A 20 L glass sphere collects the filtrate in a mobile vacuum filter. The cradle carries it from below and passes its weight to four tube arms.

Heights are from the plane of the arms' axes, radii from the sphere's vertical axis.
- **Sphere:** 370 mm across, centre 167 mm up. Its bottom reaches 18 mm below the plane, and an outlet continues downward from there.
- **Cushion:** soft silicone, 3 mm thick, under the glass between radii of 88 and 112 mm. A lip at its lower edge, 176 narrowing to 174 mm across, has to be centred.
- **Arms:** 22 mm tubes, two from the left and two from the right, parallel, 48 mm either side of the centre line. Their inner ends are 112 mm from the centre plane. The frame holds them at 215 mm.
- **Room:** up to 190 mm from the centre plane, along the arms.
- **Load:** 400 N, with the receiver full and the empty funnel resting on its neck.
- **Environment:** 5 to 80 °C, wiped with ethanol.
- **Output:** 500 a year, no large press tools.

A spherical seat and four arm sockets in one piece call for a casting. At 500 a year a sand pattern is affordable, and A356 aluminium keeps the piece light. Powder coating protects it.

**Seat.** The dish has a radius of 188 mm: the sphere's 185 plus the cushion's 3. The load spreads over π × (112² − 88²) = 15,100 mm², or 0.03 MPa on the glass. The middle is open, so the bottom of the sphere and its outlet pass through. The edge of this hole centres the cushion's lip.

**Arm bosses.** Each arm carries 100 N, with its support 86 mm from the middle of the socket, so the socket resists 8.6 N m. It is therefore about 33 mm deep. The bores are drilled to 22.5 mm, and an M5 set screw from below holds each arm. About 4.8 mm of metal remains above and below the bore, enough for the screw's thread.

**Casting.** The ring is 18 mm deep. Its outside and the bosses have 2° of draft, and the bosses' lower edges are rounded to 3 mm.

CAD program (CadQuery, mm):

```python
"""Cradle. The top face is z = 0."""

from math import acos, asin, cos, radians, sin, tan
import cadquery as cq

RAIL_D = 22
CROSS_RISE = 24
SET_D = 5
SET_L = 5
Z_MID = 535
DRAFT = 1
Z_SPHERE = 726
SPHERE_R = 185
CRADLE_R, CRADLE_BORE_R, CRADLE_H, CUSHION_T = 123, 88, 18, 3
BOSS_R, BOSS_Y, BOSS_FROM, BOSS_END = 16, 48, 96, 146
ARM_FLOOR, ARM_BORE, CRADLE_SCREW_X = 112, 22.5, 133
Z_CRADLE = Z_MID + CROSS_RISE + BOSS_R

DISH_R, DISH_DROP = SPHERE_R + CUSHION_T, Z_SPHERE - Z_CRADLE
DISH_LOW, DISH_HIGH = -acos(CRADLE_BORE_R / DISH_R), -asin(DISH_DROP / DISH_R)


def dish_point(angle):
    return (DISH_R * cos(angle), DISH_DROP + DISH_R * sin(angle))


lean = radians(2 * DRAFT)
top = BOSS_R / cos(lean) + BOSS_R * tan(lean)
under_y, under_z = BOSS_R * cos(lean), -BOSS_R - BOSS_R * sin(lean)

bosses = (
    cq.Workplane("YZ")
    .moveTo(BOSS_Y - top, 0)
    .lineTo(BOSS_Y - under_y, under_z)
    .threePointArc((BOSS_Y, -2 * BOSS_R), (BOSS_Y + under_y, under_z))
    .lineTo(BOSS_Y + top, 0)
    .close()
    .extrude(BOSS_END)
    .intersect(
        cq.Workplane("XZ")
        .polyline([(BOSS_FROM - 12, 0), (BOSS_FROM + 12, -40), (BOSS_END - 1.4, -40), (BOSS_END, 0)])
        .close()
        .extrude(CRADLE_R, both=True)
    )
    .edges()
    .filter(lambda e: e.Center().z < -1 and e.BoundingBox().xlen < 20)
    .fillet(3)
    .mirror("XZ", union=True)
    .mirror("YZ", union=True)
)

ring = (
    cq.Workplane("XZ")
    .polyline([(0, -CRADLE_H), (CRADLE_R - CRADLE_H * tan(lean), -CRADLE_H), (CRADLE_R, 0), (0, 0)])
    .close()
    .revolve(360, (0, 0, 0), (0, 1, 0))
    .faces("<Z")
    .edges()
    .fillet(2)
)

dish = (
    cq.Workplane("XZ")
    .moveTo(0, -CRADLE_H)
    .lineTo(CRADLE_BORE_R - 1, -CRADLE_H)
    .lineTo(*dish_point(DISH_LOW))
    .threePointArc(dish_point((DISH_LOW + DISH_HIGH) / 2), dish_point(DISH_HIGH))
    .lineTo(0, 0)
    .close()
    .revolve(360, (0, 0, 0), (0, 1, 0))
)

cradle = bosses.union(ring).cut(dish)

for x in (ARM_FLOOR, -BOSS_END):
    arm_bores = (
        cq.Workplane("YZ", origin=(x, 0, 0))
        .pushPoints([(-BOSS_Y, -BOSS_R), (BOSS_Y, -BOSS_R)])
        .circle(ARM_BORE / 2)
        .extrude(BOSS_END - ARM_FLOOR)
    )
    cradle = cradle.cut(arm_bores)

# Set screws bear on the tubes from below
taps = (
    cq.Workplane("XY", origin=(0, 0, -BOSS_R - RAIL_D / 2 + 2))
    .rarray(2 * CRADLE_SCREW_X, 2 * BOSS_Y, 2, 2)
    .circle(SET_D / 2)
    .extrude(-2 * SET_L)
)

result = cradle.cut(taps)
```
